Five poles of a 100 A, 690 V tap-off box need an insulator that keeps their 3 x 15 mm bars apart and guides their jaws into the live outlet. In mm from the outlet's centre and the trunking's face: the opening is 34 x 130, its 3 thick bars stand at 25 pitch from 10 deep, and the shutter needs a 3 x 24 key, sloped to a tip at one edge, 37.5 across and 45 deep. The copper lies 20 in front, with phase isolating jaws at -72 and 72 along, 36 pitch, neutral ones 67 across at 30 and 72, springs reaching 3.7 behind the bars, M8 square nuts at 110 (in line with the jaws at 72, and earth's at -67 across), lids at 38 and 43, and case bosses 17 in front at -48 and 124, 86.5 across; 27 W of fuse heat, up to 130 N fault force per bar, 10,000 a year.

One moulding places all five poles, so their spacing does not depend on assembly. PA6-GF30 V0 stays stiff beside warm copper, and every feature pulls straight out of the mould.

- **Nose:** 32 x 127 mm, which leaves 1 and 1.5 mm a side in the opening. It has a pocket for each jaw and slots 5 mm wide for the 3 mm bars, with chamfered mouths.
- **Key:** it reaches 46 mm, 1 mm more than the shutter needs. Standing off centre, it also bars reversed fitting.
- **Lanes:** walls about 2 mm thick part the poles and rise to the lids. They narrow from 36 mm pitch to 25 mm at the nose.
- **Bars:** each isolating jaw has a pair of pegs beside its bar, so one screw holds the bar without letting it turn.
- **Springs:** they reach 3.7 mm behind the bars and the deck is 3 mm thick, so they sit in windows.
- **Nuts:** square traps 6.5 mm deep stop them turning.

CAD program (FreeCAD, mm):

```python
"""Carrier. X runs along the trunking, Y across it and Z out from its face; the outlet's centre is at X = -60, Y = 0."""

import math

import FreeCAD as App
import Part
from FreeCAD import Vector

WALL, RIB, PLAY, DRAFT = 3, 2.4, 0.3, 0.6
SLOPE = math.tan(math.radians(DRAFT))
FAR = 250
SIDES = (1, -1)
BUS_PITCH = 25
POLE, FUSE_X, REACH = 36, -60, 72
POLES = (POLE, 0, -POLE)
SUPPLY_X, LOAD_X, NEUTRAL_X, TERMINAL_X, OUTER_Y = FUSE_X - REACH, FUSE_X + REACH, -30, 50, 67
LANE_WALLS = (*[k * POLE for k in (-1.5, -0.5, 0.5, 1.5)], 2 * OUTER_Y - 1.5 * POLE)
BAR_T = 3
BAR_W = 15
JAW_W = 18
PEG_D = 3
PEG_Y = (BAR_W + PEG_D + PLAY) / 2  # a pair of pegs keeps a bar from turning on its screw
CRANK_IN, CRANK_OUT = (-108, -82), (-40, -12)
LINK_SCREW_X, BAR_SCREW_X, NEUTRAL_SCREW = sum(CRANK_IN) / 2, 30, (-44, 68)
DECK_Z = 20
LANE_TOP = 38
LOAD_TOP = 43
HOOD_HALF = 20
DECK_LEFT, DECK_STEP, DECK_RIGHT, DECK_NARROW, DECK_HALF, SHIELD_SPLIT = -155, -118, 96, 58, 92, -8.5
NOSE_HALF, NOSE_TIP, NOSE_SLOT, NOSE_LEAD, KEY_L = (16, 63.5), -34, (5, -7), 1.2, 12
BOSS_D, PILOT, CLEAR, PILOT_DEPTH, NUT_W, NUT_H = 8, 2.8, 3.7, 11.5, 13, 6.5
DECK_SCREWS = [(x, s * 86.5) for x in (-108, 64) for s in SIDES]
SUPPLY_POSTS = [(x, s * y) for x, y in ((LINK_SCREW_X, 66), (-20, 88)) for s in SIDES]
LOAD_POSTS = [(TERMINAL_X, s * 88) for s in SIDES]
LIVE = (*POLES, OUTER_Y)  # L1, L2, L3, N
ISOLATORS = [*[(SUPPLY_X, y) for y in POLES], (NEUTRAL_X, OUTER_Y), *[(LOAD_X, y) for y in LIVE]]
TERMINALS = [(TERMINAL_X, y) for y in (OUTER_Y, *POLES, -OUTER_Y)]
THROUGH_HOLES = [((CRANK_OUT[0] + 2 * CRANK_OUT[1]) / 3 - 3, (2 * BUS_PITCH + 2 * OUTER_Y) / 3), (BAR_SCREW_X, OUTER_Y)]
BAR_SCREWS = ([(LINK_SCREW_X, k * (POLE + BUS_PITCH) / 2) for k in (1, 0, -1)] + [(BAR_SCREW_X, y) for y in LIVE]
              + [NEUTRAL_SCREW] + [(x, -y) for x, y in THROUGH_HOLES])
JAW_SPRING = (8, 19.4)  # width, outside; 22 N on each leaf's contact line


def shape(points, r=0):
    """A polygon with rounded corners, which must be square if r is given."""
    turn = sum(a[0] * b[1] - a[1] * b[0] for a, b in zip(points, [*points[1:], points[0]]))
    corners = [Vector(x, y, 0) for x, y in (points if turn > 0 else points[::-1])]
    if not r:
        return Part.makePolygon([*corners, corners[0]])
    arcs = []
    for i, corner in enumerate(corners):
        u = (corners[i - 1] - corner).normalize()
        v = (corners[(i + 1) % len(corners)] - corner).normalize()
        middle = corner + (u + v) * (r * (1 - math.sqrt(0.5)))
        arcs.append(Part.Arc(corner + u * r, middle, corner + v * r))
    edges = []
    for arc, following in zip(arcs, [*arcs[1:], arcs[0]]):
        edges += [arc.toShape(), Part.LineSegment(arc.EndPoint, following.StartPoint).toShape()]
    return Part.Wire(edges)


def rect(x0, x1, y0, y1, r=0):
    return shape([(x0, y0), (x1, y0), (x1, y1), (x0, y1)], r)


def centred(x, y, half_x, half_y, r=0):
    return rect(x - half_x, x + half_x, y - half_y, y + half_y, r)


def both(points):
    """The points, then their mirror images below the X axis."""
    return [*points, *[(x, -y) for x, y in reversed(points)]]


def grown(outline, amount):
    return outline.makeOffset2D(amount) if amount else outline


def drafted(outline, z0, z1, grow=0):
    """Extrudes the outline from z0 to z1, narrowing by the draft."""
    sections = [grown(outline, grow - abs(z - z0) * SLOPE).translated(Vector(0, 0, z)) for z in (z0, z1)]
    return Part.makeLoft(sections, True, True)


def posts(points, d, z0, z1):
    """Round bosses or cored holes from z0 to z1, narrowing by the draft."""
    height = abs(z1 - z0)
    return [Part.makeCone(d / 2, d / 2 - height * SLOPE, height, Vector(x, y, z0), Vector(0, 0, z1 - z0))
            for x, y in points]


def rounds(points, d, z0, z1):
    return [Part.makeCylinder(d / 2, z1 - z0, Vector(x, y, z0)) for x, y in points]


def deck_line():
    return shape(both([(DECK_RIGHT, DECK_HALF), (DECK_STEP, DECK_HALF), (DECK_STEP, DECK_NARROW), (DECK_LEFT, DECK_NARROW)]), 3)


def barrier(k, end):
    """Middle line of the wall k pitches off the middle: it narrows from the fuses' pitch to the busbars'."""
    wide, narrow = k * POLE, k * BUS_PITCH
    return [(SUPPLY_X - HOOD_HALF + 1, wide), (CRANK_IN[0], wide), (CRANK_IN[1], narrow), (CRANK_OUT[0], narrow), (CRANK_OUT[1], wide), (end, wide)]


def outer_wall(s, end):
    start = FUSE_X - NOSE_HALF[0]
    return [(start, s * 1.5 * BUS_PITCH), (start, s * LANE_WALLS[-1]), (end, s * LANE_WALLS[-1])]


def spring_window(x, y, spring):
    width, outside = spring
    return centred(x, y, width / 2 + PLAY, outside / 2 + 0.5)


def jaw_pockets():
    return [drafted(centred(FUSE_X, k * BUS_PITCH, NOSE_HALF[0] - 2.5, 11, 1), DECK_Z, NOSE_TIP + 2)
            for k in range(-2, 3)]


under, end = DECK_Z - WALL, DECK_RIGHT - 5
lanes = [barrier(k + 0.5, FAR) + barrier(k - 0.5, FAR)[::-1] for k in (1, 0, -1)]
lanes += [outer_wall(s, FAR) + barrier(1.5 * s, FAR)[:2:-1] for s in SIDES]

# A walled lane for each pole, higher over the lugs, and a wall between supply and load
carrier = drafted(shape(both(barrier(1.5, end)[:3] + outer_wall(1, end))), DECK_Z, LOAD_TOP, grow=RIB / 2)
for lane in lanes:
    carrier = carrier.cut(drafted(shape(lane), LOAD_TOP, DECK_Z, grow=-1))
carrier = carrier.cut(drafted(rect(-FAR, SHIELD_SPLIT, -FAR, FAR), LOAD_TOP, LANE_TOP))
carrier = carrier.fuse(drafted(rect(SHIELD_SPLIT - PLAY - RIB, SHIELD_SPLIT - PLAY, LANE_WALLS[0], LANE_WALLS[-1]), DECK_Z, LANE_TOP))
carrier = carrier.fuse(drafted(deck_line(), under, DECK_Z)).removeSplitter()

# Nose with a slotted pocket for each jaw, and the key that opens the shutter
carrier = carrier.fuse(drafted(centred(FUSE_X, 0, *NOSE_HALF, 2), under, NOSE_TIP))
for k in range(-2, 3):
    carrier = carrier.cut(drafted(centred(FUSE_X, k * BUS_PITCH, 20, NOSE_SLOT[0] / 2), NOSE_TIP, NOSE_SLOT[1]))
carrier = carrier.makeChamfer(NOSE_LEAD, [e for e in carrier.Edges if e.CenterOfMass.z < NOSE_TIP + 0.001])
carrier = carrier.cut(jaw_pockets())
key = drafted(centred(FUSE_X, 1.5 * BUS_PITCH, KEY_L, WALL / 2), NOSE_TIP, NOSE_TIP - KEY_L)
slant = [(FUSE_X - KEY_L, NOSE_TIP - 1), (FUSE_X + 8, NOSE_TIP - KEY_L), (FUSE_X - KEY_L, NOSE_TIP - KEY_L)]
slant = Part.makePolygon([Vector(x, -FAR, z) for x, z in [*slant, slant[0]]])
carrier = carrier.fuse(key.cut(Part.Face(slant).extrude(Vector(0, 2 * FAR, 0))))

for x, y in TERMINALS:  # traps for the square nuts
    trap = centred(x, y, NUT_W / 2 + 0.2, NUT_W / 2 + 0.2)
    carrier = carrier.fuse(drafted(trap, under, DECK_Z - NUT_H - RIB, grow=WALL))
    carrier = carrier.cut(drafted(trap, DECK_Z, DECK_Z - NUT_H))
carrier = carrier.cut(rounds(TERMINALS, 9, 0, DECK_Z))

# Windows that seat the backing springs, and pegs beside the bars' tails
for x, y in ISOLATORS:
    tail = x + (JAW_W / 2 - 0.5) * (1 if x == NEUTRAL_X else -1)
    carrier = carrier.cut(drafted(spring_window(x, y, JAW_SPRING), DECK_Z, under))
    carrier = carrier.fuse(posts([(tail, y + s * PEG_Y) for s in SIDES], PEG_D, DECK_Z, DECK_Z + BAR_T))
carrier = carrier.fuse(posts(BAR_SCREWS, BOSS_D, under, DECK_Z - PILOT_DEPTH - 1.5))
carrier = carrier.cut(posts(BAR_SCREWS, PILOT, DECK_Z, DECK_Z - PILOT_DEPTH))
for spots, top in ((SUPPLY_POSTS, LANE_TOP), (LOAD_POSTS, LOAD_TOP)):
    carrier = carrier.fuse(posts(spots, BOSS_D - 0.5, DECK_Z, top))
    carrier = carrier.cut(posts(spots, PILOT, top, top - PILOT_DEPTH))
    carrier = carrier.cut(posts(spots, PILOT, under, top - PILOT_DEPTH - RIB))
carrier = carrier.cut(rounds(DECK_SCREWS, CLEAR, under, DECK_Z))

result = carrier.removeSplitter()
Part.show(result)
```
